- A fingertip presses this to run an air tool in one direction; a spring returns it.
- Datum: the outer face of the valve's bushing. Distances run outward.
- Stem: 4.96 mm, its end at 5.3 mm at rest, with a 2 mm cross hole at 2.8 mm for a pin 10 mm long.
- Bushing: a recess 11.2 mm wide and 2.4 mm deep. Its floor must stop the button after 3.2 mm of travel.
- A second button works 18.5 mm away, centre to centre, and the two must not touch.
- Force: about 21 N, pressed many hundred times a shift with bare or gloved fingers.
- Workshop air, oil and sweat.
- The yearly number is 8,000.

The finger meets 21 N hundreds of times a shift, so the cap is as wide as its neighbour allows: 17 mm, which leaves 1.5 mm between the two. Its top is a shallow dome, 2 mm high, with a rounded rim and no edge to press into the finger.

Below it a 10.5 mm hub enters the bushing's recess with 0.35 mm to spare all round. At rest the hub's end stands 0.8 mm outside the bushing. It therefore meets the recess floor after 0.8 + 2.4 = 3.2 mm, and the button needs no other stop. The hub is 4.2 mm long, which keeps the cap 1.8 mm clear of the bushing at full travel.

The stem sits in a blind 5 mm bore, 4.5 mm deep, and bears on its floor. The push goes straight into the stem, and the cross pin only keeps the button on. The 10 mm pin stays inside the hub, so it cannot scrape the recess.

All of it is round except the pin hole, so it is turned from free-cutting steel, cross-drilled and blackened.

The part in CadQuery (millimetres):

```python
"""Button. z runs outward from the hub's inner end, which at rest stands 0.8 mm outside the bushing's outer face."""

import cadquery as cq

BUTTON_D = 17
BUTTON_RIM = 1.3
BUTTON_DOME = 2
HUB_D = 10.5
HUB_LENGTH = 4.2
BUTTON_PIN_D = 2
BUTTON_PIN_AT = 2
VALVE_BORE = 5
STEM_IN_BUTTON = 4.5
EDGE = 0.3


def arc_radius(chord, rise):
    return (chord ** 2 / 4 + rise ** 2) / (2 * rise)


BUTTON_LENGTH = HUB_LENGTH + BUTTON_RIM + BUTTON_DOME

button = (
    cq.Workplane("XZ")
    .moveTo(0, 0)
    .lineTo(HUB_D / 2 - EDGE, 0)
    .lineTo(HUB_D / 2, EDGE)
    .lineTo(HUB_D / 2, HUB_LENGTH)
    .lineTo(BUTTON_D / 2, HUB_LENGTH)
    .lineTo(BUTTON_D / 2, HUB_LENGTH + BUTTON_RIM - 0.8)
    .radiusArc(((BUTTON_D - 1) / 2, HUB_LENGTH + BUTTON_RIM), -0.9)
    .radiusArc((0, BUTTON_LENGTH), -arc_radius(BUTTON_D - 1, BUTTON_DOME))
    .close()
    .revolve(360, (0, 0), (0, 1))
)

valve_bore = cq.Workplane("XY").circle(VALVE_BORE / 2).extrude(STEM_IN_BUTTON)
pin_hole = (
    cq.Workplane("XZ")
    .center(0, BUTTON_PIN_AT)
    .circle(BUTTON_PIN_D / 2)
    .extrude(HUB_D, both=True)
)

result = button.cut(valve_bore).cut(pin_hole)
```
